A finger presses this button to work the latching mains switch of a bench instrument: 3 mm of travel against at most 5 N. It is carried only by the switch's 6 mm round plunger and comes through a 30 mm square opening, centred on the plunger, in a bezel 3.6 mm thick that leans 10 degrees from square to the plunger's axis; measured from the plunger's end, the bezel's front lies 4.3 mm forward on the axis, its back reaches 2 mm rearward at the opening's far edge, and the switch's neck begins 20.5 mm rearward. The button must not come out when pulled from the front, is wiped with 70% ethanol, and is needed 500 times a year.

Since the plunger is the only support, the button must grip it, clear the opening all round and still be impossible to pull out. I mould it in PC-ABS V0, which insulates and is flame retardant, as fits a part on a mains switch.

It is a hollow cap, 29 mm square at the back with 1 degree of draft, which leaves at least 0.5 mm a side in the opening. Its walls are 2 mm thick, so they cool evenly, except where the boss meets the face: there the plastic is about 3.2 mm deep and may leave a slight sink mark. The face follows the bezel's lean and lies 1.1 mm below it, where a wiping hand is less likely to press it.

A 9 mm boss inside has a bore that narrows from 6.12 to 5.90 mm over 12 mm, and so its front 5 mm tighten on the 6 mm plunger without glue.

At the back a 33 mm square rim, 2.5 mm thick, is wider than the opening. If someone pulls the button while the switch is off, the rim meets the bezel after about 3 mm, while the plunger is still nearly 9 mm inside its bore. But it meets it only at the far edge; at the opposite edge the leaning bezel is still about 6 mm away. A further pull can tip the cap until its middle has moved about 6 mm. With a bore of only the 5 mm that grip, the button would then be off its plunger, loose behind the bezel. While the switch is latched on, its plunger stands up to 3 mm further back, and a cap with so short a bore could come off even without tipping, after 3 + 3 = 6 mm. So the boss reaches 4 mm behind the rim, and its bore is 12 mm long, 3 mm more than the 6 + 3 = 9 mm that the cap's middle can move at worst. The boss still ends 8.5 mm in front of the switch's neck, which leaves room for the 3 mm of travel.

The part in CadQuery (millimetres):

```python
"""Power button, placed as in the instrument: the plunger's end lies at (-212, -70, 119), the front faces -Y and Z is up."""

from math import radians, sqrt, tan
import cadquery as cq

BOW, BOW_R, WALL, DRAFT = 92, 1240, 3.5, 1
BUTTON_X = -212
BUTTON_Z = 119
BUTTON = 29


def drafted(y, x, z, w, h, depth, taper=DRAFT, r=0):
    """A drafted pad about (x, z) that grows from y toward the front."""
    profile = cq.Sketch().rect(w, h)
    if r:
        profile = profile.vertices().fillet(r)
    return cq.Workplane("XZ", origin=(x, y, z)).placeSketch(profile).extrude(depth, taper=taper)


def peg(y, x, z, d, depth, taper):
    """A drafted round pad about (x, z) that grows from y toward the front."""
    cone = cq.Solid.makeCone(
        d / 2, d / 2 - depth * tan(radians(taper)), depth, cq.Vector(x, y, z), cq.Vector(0, -1, 0)
    )
    return cq.Workplane(obj=cone)


def face_y(x):
    return BOW_R - BOW - sqrt(BOW_R**2 - x**2)


def front_body(inset):
    """The bowed front around the button, or what lies inset behind it."""
    return cq.Workplane("XY", origin=(0, BOW_R - BOW, 0)).circle(BOW_R - inset).extrude(2 * BUTTON_Z)


BUTTON_BACK, BUTTON_GRIP, BUTTON_RIM = round(face_y(BUTTON_X)) + 12, 8, BUTTON + 4


def button_room():
    return (
        drafted(BUTTON_BACK, BUTTON_X, BUTTON_Z, BUTTON - 4, BUTTON - 4, 20)
        .intersect(front_body(2.5))
        .edges("not >Y")
        .fillet(1)  # half the wall
    )


button = (
    drafted(BUTTON_BACK, BUTTON_X, BUTTON_Z, BUTTON, BUTTON, 20, r=1.5)
    .intersect(front_body(0.5))
    .union(drafted(BUTTON_BACK, BUTTON_X, BUTTON_Z, BUTTON_RIM, BUTTON_RIM, 2.5, r=1.5))  # keeps it captive behind the bezel
    .cut(button_room())
    .union(peg(BUTTON_BACK + 4, BUTTON_X, BUTTON_Z, 9, 20, -DRAFT).intersect(front_body(WALL / 2)))  # long, so a pulled cap stays on the plunger
    .cut(peg(BUTTON_BACK + 4, BUTTON_X, BUTTON_Z, 6.12, BUTTON_GRIP + 4, 0.52))  # its front 5 mm grip the switch's 6 mm plunger
)

result = button
```
